Two arms, 850 mm either side of centre, hang a furnace's tilting body on its frame. Measure from the tilt axis.

- Body: an upright girder face 165 behind the axis, 35 to 215 high. Under it, flush, lies a 12 mm plate, its underside at 23. The deck starts at 215.
- Pivot: an 80 pin in two bushes per arm, each 95 outside and 43 long, with a 120 × 4.5 flange. Grease needs a gap between them.
- Fork: plates 118 apart, base 90 below the axis.
- Tilt: 95 degrees, spout down. There a 49.7 lock pin enters, 150 from the axis and 25 degrees above the front. The stop varies by 1.2 degrees.

Loads per arm: at full ram pressure the pivot pin pulls away from the girder with about 67 kN (104.5 ram less 38 weight). Locked with a frozen charge, the lock pin bears 112 kN. Expect heat and slag. 120 a year.

The arm wraps the box's front edge: 192 of height stands against girder and plate edge, and a tail runs 145 back under the plate. The pivot's moment so reaches two faces at right angles. A 6 radius relief keeps the inner corner from being a sharp notch.

It is flame cut from 100 mm S355 plate, which needs no pattern, and welded on. Bores and seats are cut after stress relief, both arms in line, since they share one axis.

- Hub: radius 75 clears the fork's base by 15 and leaves 27.5 round the 95 bore. 67 kN / (2 × 27.5 × 96) = 13 MPa.
- Thickness: 124 spot faces, 2 deep, seat the flanges. The 96 left holds two 43 bushes and a 10 grease gap.
- Lock hole: with the body upright it lies 75 behind and 130 above the axis. At 56 it gives the 49.7 pin 3.15 each way, which is 1.2 degrees at 150. So loose a pin touches on a line. With a relative radius of 24.85 × 28 / 3.15 = 221, the contact pressure is 0.418 × √(112 000 × 210 000 / (100 × 221)) = 431 MPa. S355 this thick yields at 315, and under a line contact only from 1.67 × 315 = 526, so it holds.

CAD program (OpenSCAD, mm):

```openscad
// Pivot arm. Its bore is on z; it wraps the front edge of the platform's box. At full tilt the second hole lies before the lock pin.

$fn = 180;

BASE_TUBE = [200, 200, 8, 16];
CHANNEL_180 = [70, 180, 9];
TUBE = BASE_TUBE[0];
BASE_FRONT = 1010;
PIVOT_Y = BASE_FRONT - TUBE / 2;
PIVOT_Z = 1890;
TILT = 95;
PIVOT_BUSH = 95;
BUSH_SEAT = [124, 2];  // spot-faced in each side of an arm
ARM_R = 75;
ARM_T = 100;
ARM_TAIL = 145;
ARM_TOE = 35;
ARM_RELIEF = 6;
LOCK_R = 150;
LOCK_ANGLE = 25;
LOCK_AT = [LOCK_R * cos(LOCK_ANGLE), LOCK_R * sin(LOCK_ANGLE)];
LOCK_ARM_HOLE = 56;
DECK_Z = 2105;
BOX_Y = 745;
BOX_Z = DECK_Z - CHANNEL_180[1];
TOP_PLATE_T = 12;
CAGE_TOP = BOX_Z - TOP_PLATE_T;

// Where a line from the point touches a circle round the origin.
function tangent(radius, point, side) =
    let (angle = atan2(point[1], point[0]) + side * acos(radius / norm(point)))
    [radius * cos(angle), radius * sin(angle)];

ARM_TIP = [BOX_Y - PIVOT_Y - ARM_TAIL, CAGE_TOP - PIVOT_Z - ARM_TOE];

back = BOX_Y - PIVOT_Y;
under = CAGE_TOP - PIVOT_Z;
top = DECK_Z - PIVOT_Z;
crown = [-10, top];

module arm_profile() {
    difference() {
        union() {
            circle(r = ARM_R);
            polygon([
                ARM_TIP,
                tangent(ARM_R, ARM_TIP, 1),
                tangent(ARM_R, crown, -1),
                crown,
                [back, top],
                [back, under],
                [back - ARM_TAIL, under]
            ]);
        }
        translate([back, under])
            circle(r = ARM_RELIEF);
        circle(d = PIVOT_BUSH);  // H7, bored in line after welding
        rotate(TILT)
            translate(LOCK_AT)
                circle(d = LOCK_ARM_HOLE);
    }
}

module arm() {
    difference() {
        linear_extrude(height = ARM_T)
            arm_profile();
        for (z = [0, ARM_T])
            translate([0, 0, z])
                cylinder(d = BUSH_SEAT[0], h = 2 * BUSH_SEAT[1], center = true);
    }
}

arm();
```
